Two of these beams tie a robot's side rails together, one on each side of its batteries, and carry the floor under them. Datum: the frame's centre, at the floor's top face.

- The rails' inner faces are 644 mm apart and 40 mm high.
- The batteries reach 83.5 mm from the centre. The beam's near face must stand at 87 mm, to squeeze a foam strip against them.
- Beyond the beam, other equipment begins 120 mm from the centre.
- The floor is fixed to the underside by 4 mm rivets, 97 mm from the centre and 80 and 240 mm to each side.
- Each beam carries half of 10.2 kg of batteries, 50 N, and twice that on jolts.
- The beams also keep the rails from twisting. Each of the four wheels bears a quarter of the robot's 50 kg, 123 N, 178 mm outboard of its rail's middle, and twice that on jolts.
- It is joined permanently to the rails. 20 a year.

A jolt puts 100 N on a 644 mm span. Taken at the middle, that is 100 × 0.644 / 4 = 16 N m. The wheels bend the beams the same way, and harder. With two wheels on a side and two beams to share them, each beam takes 2 × 123 × 0.178 = 44 N m on a jolt, if the frame's end tubes give no help. Together that is 60 N m. A rectangular tube 20 wide, 40 high and 2 thick has a section modulus of about 2,200 mm³, so the stress is 27 MPa at the middle. At the welds it is 20 MPa from the wheels alone, where welding leaves 6061 a yield strength of about 100 MPa. The height matches the rails, which gives a long weld at each end and a flush underside for the floor.

The 20 mm width puts the rivet line on the tube's middle, with the near face at 87 mm for the foam and the far face at 107 mm, clear of the equipment.

It is sawn from 6061-T6 tube. Welding shuts both ends, so a 4 mm vent in one side lets hot air out; it faces away from the batteries. The four 4.2 mm rivet holes pass only the lower wall and are drilled in the welded frame.

CAD program (FreeCAD, mm):

```python
"""Cross member.

Origin: the tube's middle, 97 mm from the frame's centre and 20 mm above the floor's top face.
x runs from rail to rail, z is up, and the batteries lie toward +y.
"""

import FreeCAD as App
import Part
from FreeCAD import Vector

RAIL = 40
RAIL_X = 342
TUBE_R = 2
RAIL_IN = RAIL_X - RAIL / 2
CROSS_W = 20
CROSS_WALL = 2
CROSS_RIVET_X = (-240, -80, 80, 240)
RIVET_HOLE = 4.2
VENT_D = 4


def centred_box(length, width, height):
    return Part.makeBox(length, width, height, Vector(-length / 2, -width / 2, -height / 2))


def tube(length, width, height, wall):
    outer = centred_box(length, width, height)
    long_edges = [e for e in outer.Edges if abs(e.BoundBox.XLength - length) < 0.01]
    outer = outer.makeFillet(TUBE_R, long_edges)
    return outer.cut(centred_box(length + 2, width - 2 * wall, height - 2 * wall))


member = tube(2 * RAIL_IN, CROSS_W, RAIL, CROSS_WALL)
holes = [Part.makeCylinder(RIVET_HOLE / 2, RAIL, Vector(x, 0, 0), Vector(0, 0, -1))
         for x in CROSS_RIVET_X]
holes.append(Part.makeCylinder(VENT_D / 2, CROSS_W, Vector(0, 0, 0), Vector(0, -1, 0)))   # vent for welding

result = member.cut(holes)
Part.show(result)
```
